The front flange of a 130 mm servo motor joins the motor to a gear housing full of grease; 600 are needed a year. Toward the housing it has a 110 mm pilot, 3 mm high, four M8 screws on a 145 mm circle and an O-ring round the pilot. Toward the motor a frame with a 114 mm bore is pulled on by four M6 tie screws at (±57.5, ±29), also with an O-ring. In the middle sit a ball bearing, 52 mm outside and 15 mm wide, and on its housing side a lip seal, 37 mm outside and 5 mm wide, round a 25 mm shaft. Three M4 screws on a 66 mm circle hold a plate over the bearing from the motor's side. A gear on the shaft pushes sideways with up to 1.2 kN.

Everything here is concentric: pilot, bearing, seal and the spigot for the frame. The flange is therefore milled from 6061 plate, which also carries the motor's heat into the housing, and painted.

The body is 130 mm square and 16 mm thick, with the 3 mm pilot in front and a 4 mm spigot behind. The spigot is 113.9 mm, 0.1 mm under the frame's bore. The bearing seat is 14.80 to 14.85 mm deep, modelled at 14.825 mm. A standard ring may be up to 0.12 mm narrower than its 15 mm, so every ring stands 0.03 to 0.20 mm proud and the plate clamps it. A seat of 14.97 mm clamps only a ring of nearly full width; the narrowest then lies 0.09 mm below the face, unclamped, and can creep in the warm aluminium. The floor behind the seal is 20.5 mm below the same face, whatever the depth of the bearing seat.

Grease must find no way through. The M4 threads are blind, 11 mm deep in 23 mm of metal. The M6 tie threads do go through, because 16 mm is too thin for a blind thread of useful length. They lie outside both O-ring grooves, so they open no path. The 27 mm hole in front leaves a lip that backs the seal.

The model, in build123d:

```python
"""Medium motor flange."""

import math
from typing import NamedTuple
from build123d import *

STOCK = 3  # machining stock on castings
SPIGOT_PLAY = 0.1
PROUD = 0.175  # +-0.025: how far a bearing's ring of full width stands out of its seat; a standard ring may be 0.12 narrower
SNUG = 0.01  # interference of a bearing's ring against a shoulder
LEAD = 0.8  # lead-in chamfer
FLAT_CORNER = 10
PITCH, FINE = {3: 0.5, 4: 0.7, 5: 0.8, 6: 1, 8: 1.25, 10: 1.5, 12: 1.75, 16: 2, 20: 2.5}, 1.5  # sockets, glands and conduit have the fine pitch
CORE = {3: 2.5, 4: 3.3, 5: 4.2, 6: 5, 8: 6.8, 10: 8.5, 12: 10.2, 16: 14, 20: 17.5}
CLEAR = {3: 3.4, 4: 4.5, 5: 5.5, 6: 6.6, 8: 9, 10: 11, 12: 13.5, 16: 17.5, 20: 22, 25: 25.5}
SINK = {3: 6.5, 4: 8, 5: 9.2, 6: 11, 8: 14.5, 10: 17.5, 12: 20, 16: 26, 20: 36}
GROOVE_W = 3.2
GROOVE_H = 1.9


def polar(r, angle, about=(0, 0)):
    return about[0] + r * math.cos(math.radians(angle)), about[1] + r * math.sin(math.radians(angle))


def ring(circle, count, start=0):
    """Spots evenly spaced on a pitch circle."""
    return [polar(circle / 2, start + k * 360 / count) for k in range(count)]


def four(u, v):
    return [(u, v), (-u, v), (-u, -v), (u, -v)]


CENTRE = [(0, 0)]


def behind(plane, depth=0):
    """The face that looks the other way, depth under this one."""
    return Plane(plane.origin - plane.z_dir * depth, plane.x_dir, -plane.z_dir)


class Land(NamedTuple):
    """A round face, cut down to the plane from d to the opening inside."""

    face: Plane
    d: float
    inside: float = 0
    over: float = STOCK


class Flat(NamedTuple):
    """An oblong face, cut down to the plane."""

    face: Plane
    length: float
    width: float
    over: float = STOCK
    corner: float = FLAT_CORNER


class Back(NamedTuple):
    """The back of a flange, cut from its rim in to the neck."""

    face: Plane
    d: float
    neck: float
    over: float = 12


class Spigot(NamedTuple):
    """A face that is cut down from rim to d, and leaves a pilot of that height standing."""

    face: Plane
    d: float
    height: float
    rim: float


class Groove(NamedTuple):
    """An O-ring's groove in a face, from d outward."""

    face: Plane
    d: float


class Seat(NamedTuple):
    """A bore with a flat floor and a lead-in, opened from the hole that is there."""

    face: Plane
    d: float
    depth: float
    hole: float = 0
    lead: float = LEAD


class Lead(NamedTuple):
    """The lead-in of a bore that is cut from its far end."""

    face: Plane
    d: float


class Undercut(NamedTuple):
    """A circlip's groove in a bore, from the plane down."""

    face: Plane
    d: float
    width: float


class Pocket(NamedTuple):
    face: Plane
    length: float
    width: float
    corner: float
    depth: float


class Slot(NamedTuple):
    """A slot with round ends and a lead-in, along the face's x."""

    face: Plane
    length: float
    width: float
    depth: float
    lead: float = LEAD


class Scallops(NamedTuple):
    """Seats for screw heads in the back of a flange; a side cutter of d goes in from the rim, up to each spot."""

    face: Plane
    spots: list
    d: float
    over: float


class Holes(NamedTuple):
    """kind: "clear" and "tap" for screws of that size, "drill" and "ream" for plain holes. sink: depth of a counterbore."""

    face: Plane
    spots: list
    kind: str
    size: float
    depth: float
    through: bool = False
    sink: float = 0
    over: float = 0
    fine: bool = False

    @property
    def pitch(self):
        return FINE if self.fine else PITCH[self.size]

    @property
    def d(self):
        if self.fine:
            return self.size - FINE
        if self.kind == "ream":
            return round(self.size - 0.3, 1) if self.size <= 13 else math.floor(2 * self.size - 0.1) / 2
        return {"clear": CLEAR, "tap": CORE}.get(self.kind, {}).get(self.size, self.size)

    @property
    def drilled(self):
        return self.depth + (0 if self.through else 3 * self.pitch if self.kind == "tap" else self.kind == "ream" and self.size <= 13)


def clear(at, spots, size, depth, sink=0, over=0):
    return Holes(at, spots, "clear", size, depth, True, sink, over)


def tapped(at, spots, size, depth, through=False, over=0, fine=False):
    return Holes(at, spots, "tap", size, depth, through, 0, over, fine)


class Motor(NamedTuple):
    """z runs out along the shaft from the mounting face."""

    name: str
    side: float
    pilot: float
    circle: float
    screw: int
    flange: float
    frame: float
    shield: float
    cap: tuple  # d, length
    fins: tuple  # groove width, depth
    stator: tuple  # outside, bore, end turns
    shaft: tuple  # d, length
    key: tuple  # width, height, length, depth in the shaft
    front: tuple  # bearing: bore, outside, width
    rear: tuple
    seal: tuple
    core: float  # the rotor's seat
    brake: tuple  # d, length, bolt circle, screw, screw length
    brake_key: tuple
    floor: float  # the brake's floor in the shield
    tie: tuple  # x, y, screw, screw length
    draw: tuple  # the bolt that draws a gear onto the shaft, and how far it enters
    lead_way: tuple  # through the shield, for the phases: radius, hole, wire
    sockets: dict  # power and encoder socket: how far along the shield, or their spots on the cap
    rating: tuple  # kW, N m, brake N m; it runs on to 3000 rpm, at torques that fall beyond its rated speed
    grams: tuple  # stator, rotor, brake
    rear_entry: bool = False  # the sockets stand on the cap
    long_stack: bool = False  # more of the same laminations, with a frame, shaft and shield of their own

    @property
    def stack_name(self):
        return "Shoulder" if self.long_stack else self.name

    @property
    def shield_name(self):
        return self.stack_name if self.long_stack else self.rear_name

    @property
    def rear_name(self):
        return "Wrist" if self.rear_entry else self.name

    @property
    def rim(self):
        return 2 * CAP_WALL if self.rear_entry else CAP_WALL + 1

    @property
    def joint(self):
        return -self.flange - self.frame

    @property
    def end(self):
        return self.joint - self.shield

    @property
    def well(self):
        return self.brake[0] + 12

    @property
    def mounts(self):
        return ring(self.circle, 4, 45)

    @property
    def ties(self):
        return four(*self.tie[:2])

    @property
    def shield_ties(self):
        """No stock screw spans a long stack: its ties are sunk in the frame, and its shield has screws of its own beside them."""
        return four(*self.tie[1::-1]) if self.long_stack else self.ties

    @property
    def shield_tie_length(self):
        return SHIELD_SCREW_L if self.long_stack else self.tie[3]

    @property
    def tie_grip(self):
        """Two diameters of thread in the aluminium flange."""
        return 2 * self.tie[2]

    @property
    def thermal_way(self):
        return polar(self.well / 2 - 3, THERMAL_WAY[1])

    @property
    def cap_screws(self):
        return ring(self.well + 9, 3, 60)

    @property
    def plate_screws(self):
        return ring(self.front[1] + 14, 3, 90)

    @property
    def key_top(self):
        return self.shaft[0] / 2 + self.key[1] - self.key[3]

    @property
    def key_z(self):
        return self.shaft[1] - 5 - self.key[2] / 2

    @property
    def hub(self):
        return 2 * (self.key_top + SET_SCREW)

    @property
    def brake_end(self):
        """The same motor, with the brake's seat and key in place of the nose's."""
        return self._replace(shaft=(self.rear[0] - 2, self.brake[1] - 12), key=self.brake_key)


PILOT_H = 3
SPIGOT_H = 4
CAP_WALL = 3
SET_SCREW = 6
THERMAL_WAY = (4, -13)  # d, angle: the 24 V wires of the thermal protector have a hole of their own
PLATE_SCREW = (4, 12)
SHIELD_SCREW_L = 45
MEDIUM = Motor("Medium", 130, 110, 145, 8, 16, 104, 66, (78, 28), (4, 3), (114, 70, 14), (22, 55), (6, 6, 36, 3.5), (25, 52, 15), (20, 47, 14),
               (25, 37, 5), 32, (88, 32, 76, 4, 35), (6, 6, 18, 3.5), 20, (57.5, 29, 6, 130), (6, 13), (46.5, 6, 2.2), {"Power": 21, "Encoder": 51},
               (2, 9.5, 16), (3700, 1400, 1200))


def outline(corners, at=Plane.XY):
    """A face through corners (u, v), or (u, v, radius) where they are rounded."""
    if sum(a[0] * b[1] - a[1] * b[0] for a, b in zip(corners, [*corners[1:], corners[0]])) < 0:
        corners = corners[::-1]
    spots, bends = [Vector(c[:2]) for c in corners], []
    for k, (spot, corner) in enumerate(zip(spots, corners)):
        back, on = ((spots[j % len(spots)] - spot).normalized() for j in (k - 1, k + 1))
        half, radius = math.radians(back.get_angle(on)) / 2, corner[2] if len(corner) > 2 else 0
        run = radius / math.tan(half)
        bends.append([spot + back * run, spot + (back + on).normalized() * radius * (1 / math.sin(half) - 1), spot + on * run] if run > 1e-3 else [spot])
    edges = []
    for bend, following in zip(bends, [*bends[1:], bends[0]]):
        if len(bend) > 1:
            edges.append(Edge.make_three_point_arc(*bend))
        if (following[0] - bend[-1]).length > 1e-6:
            edges.append(Edge.make_line(bend[-1], following[0]))
    return Face(Wire(edges)).moved(at.location)


def oblong(length, width, corner=0, about=(0, 0)):
    return [(about[0] + u, about[1] + v, corner)[: 3 if corner else 2] for u, v in four(length / 2, width / 2)]


def disc(d, at=Plane.XY, about=(0, 0)):
    return Face(Wire.make_circle(d / 2, Plane(at.from_local_coords(about), at.x_dir, at.z_dir)))


def level(z):
    return Plane.XY.offset(z)


def turn(profile, at=Plane.XY, mode=Mode.ADD):
    """Revolves a profile (r, z) about the z of a plane."""
    revolve(outline(profile, Plane(at.origin, at.x_dir, -at.y_dir)), Axis(at.origin, at.z_dir), mode=mode)


def tube(bore, d, z0, z1):
    return [(bore / 2, z0), (d / 2, z0), (d / 2, z1), (bore / 2, z1)]


def bored(holes):
    """The profile of one hole of a pattern."""
    r, floor = holes.d / 2, -holes.drilled
    wall = [(r, holes.over), (r, floor)]
    if holes.kind in ("tap", "ream"):
        wall = [(holes.size / 2, holes.over), (holes.size / 2, -holes.depth)] + ([] if holes.through else [(r, -holes.depth), (r, floor)])
    if holes.sink:
        wall = [(SINK[holes.size] / 2, holes.over), (SINK[holes.size] / 2, -holes.sink), (r, -holes.sink), (r, floor)]
    return [(0, holes.over), *dict.fromkeys(wall), (0, floor - (0 if holes.through else 0.6 * r))]


def machine(*cuts):
    """Takes machined features out of the piece in hand."""
    for cut in cuts:
        match cut:
            case Land():
                turn(tube(0, cut.d, 0, cut.over + 1), cut.face, Mode.SUBTRACT)
            case Back():
                turn(tube(cut.neck, cut.d, 0, cut.over), cut.face, Mode.SUBTRACT)
            case Spigot():
                r, top = cut.d / 2, cut.height
                turn([(r, 0), (cut.rim / 2, 0), (cut.rim / 2, top), (r - LEAD, top), (r, top - LEAD)], cut.face, Mode.SUBTRACT)
            case Groove():
                turn(tube(cut.d, cut.d + 2 * GROOVE_W, -GROOVE_H, 0), cut.face, Mode.SUBTRACT)
            case Flat():
                extrude(outline(oblong(cut.length, cut.width, cut.corner), cut.face), cut.over + 1, mode=Mode.SUBTRACT)
            case Pocket():
                extrude(outline(oblong(cut.length, cut.width, cut.corner), cut.face), -cut.depth, mode=Mode.SUBTRACT)
            case Slot():
                extrude(outline(oblong(cut.length, cut.width, cut.width / 2), cut.face), -cut.depth, mode=Mode.SUBTRACT)
                loft([outline(oblong(cut.length + 2 * k, cut.width + 2 * k, cut.width / 2 + k), cut.face.offset(k - cut.lead)) for k in (0, cut.lead)], ruled=True, mode=Mode.SUBTRACT)
            case Scallops():
                for spot in cut.spots:
                    extrude(disc(cut.d, cut.face, spot), cut.over, mode=Mode.SUBTRACT)
            case Seat():
                r = cut.d / 2
                mouth = [(r + cut.lead, 0), (r, -cut.lead)] if cut.lead else [(r, 0)]
                turn([(0, 0), *mouth, (r, -cut.depth), (0, -cut.depth)], cut.face, Mode.SUBTRACT)
            case Lead():
                turn([(0, 0), (cut.d / 2 + LEAD, 0), (cut.d / 2, -LEAD), (0, -LEAD)], cut.face, Mode.SUBTRACT)
            case Undercut():
                turn(tube(0, cut.d, -cut.width, 0), cut.face, Mode.SUBTRACT)
            case Holes():
                hole = Solid.revolve(outline(bored(cut), Plane.XZ), 360, Axis.Z)
                add([hole.moved(cut.face.location * Pos(spot)) for spot in cut.spots], mode=Mode.SUBTRACT)


def flange_plan(m):
    return oblong(m.side, m.side, round(m.side / 2 - m.mounts[0][0]))


def frame_groove(m, at):
    """For the O-ring at an end of the frame; the tie screws pass outside it."""
    return Groove(at, m.stator[0] - SPIGOT_PLAY)


def flange_cuts(m):
    rear = behind(level(-m.flange))
    seat, tie = rear.offset(SPIGOT_H), m.tie[2]
    return [
        Spigot(rear, m.stator[0] - SPIGOT_PLAY, SPIGOT_H, 1.45 * m.side),
        frame_groove(m, rear),
        Seat(seat, m.front[1] - SNUG, m.front[2] - PROUD),  # so the plate clamps every ring
        Seat(seat.offset(PROUD - m.front[2]), m.seal[1], m.seal[2] + 0.5 + PROUD, lead=0.5),
        Holes(seat, CENTRE, "drill", m.front[0] + 2, m.flange + SPIGOT_H + PILOT_H, True),
        tapped(seat, m.plate_screws, PLATE_SCREW[0], PLATE_SCREW[1] - 1),  # blind, so the face toward the grease stays closed
        clear(rear, m.mounts, m.screw, m.flange),
        Spigot(level(0), m.pilot, PILOT_H, 1.45 * m.side),
        Groove(level(0), m.pilot),
        tapped(rear, m.ties, tie, m.flange, True) if m.flange < 3 * tie else tapped(rear, m.ties, tie, m.tie_grip + 1.6 * PITCH[tie]),
    ]


m = MEDIUM

with BuildPart() as flange:
    extrude(outline(flange_plan(m), level(PILOT_H)), -PILOT_H - m.flange - SPIGOT_H)
    machine(*flange_cuts(m))

result = flange.part
```
